Titrant may drip from a burette valve onto the drive below it. The drive shaft comes up through a hollow post, and the post's open top needs a roof that turns with the shaft. Heights in mm from a shoulder on the shaft, up positive.

- Shaft: 11 across below the shoulder, 10 above it. An O-ring at +4 stands out to 10.7 across and is there to grip the roof.
- Post: fixed, top at −4, where it is 25.6 across, widening to 25.9 at −15. The roof must not rub on it.
- Valve coupling: underside at +12, 23 across. It turns with the shaft and lifts away for cleaning.
- The shaft swings about 90° and back. The roof carries no load.
- It meets drops of acid, alkali and silver nitrate, in water or ethanol, at 5 to 40 °C.
- It is pushed on and pulled off by hand.
- Make 1,500 a year, with tooling spread over five years.

Drops have to leave this roof well outside the post. Its skirt reaches down to −15, so it overlaps the post by 11 mm. Its outer edge has a radius of 16.3 mm, about 3.4 mm beyond the post's surface. Inside there is just over 1 mm of air, so the roof turns freely.

It is a round ABS moulding, and 7,500 pieces over five years carry a simple tool. How ABS stands drops of ethanol is to be tested.

A central hub, 9 mm long, slides over the 10 mm shaft and rests on the shoulder. Its bore is about 10.2 mm where the O-ring sits, which squeezes the ring by roughly 0.25 mm. That grip turns the cap and closes the gap along the shaft, and a hand can still pull it off. Without a lead-in, the bore's lower edge would be sharp and only 10.26 mm across, and could cut the 10.7 mm ring as the cap is pushed on. So the mouth is 10.8 mm across at the bottom and narrows to the bore over 1 mm. The hub still rests on the outer 0.1 mm of the shoulder, which is enough for a roof that carries no load.

The space between hub and outer wall is hollow. Walls are therefore about 2 mm throughout, and the top doesn't sink as it cools. The top ends at +9, which is 3 mm under the coupling.

The model, in build123d:

```python
"""Valve cap. z = 0 is the skirt's lower edge; the shaft's shoulder is at z = 15."""

from build123d import *

profile = [(14.1, 0), (16.3, 0), (16.1, 14, 1.5), (13.5, 16), (13.3, 24, 2), (5.05, 24), (5.12, 16), (5.4, 15), (7, 15), (7.1, 21.8), (11.2, 21.8), (11.4, 14.8), (13.9, 12.8)]  # the bore's mouth, from z = 15 to 16, leads in over the O-ring

with BuildPart() as body:
    with BuildSketch(Plane.XZ) as section:
        Polygon(*[p[:2] for p in profile], align=None)
        for r, z, radius in [p for p in profile if len(p) == 3]:
            fillet(section.vertices().sort_by_distance((r, z))[0], radius)
    revolve(axis=Axis.Z)

result = body.part
```
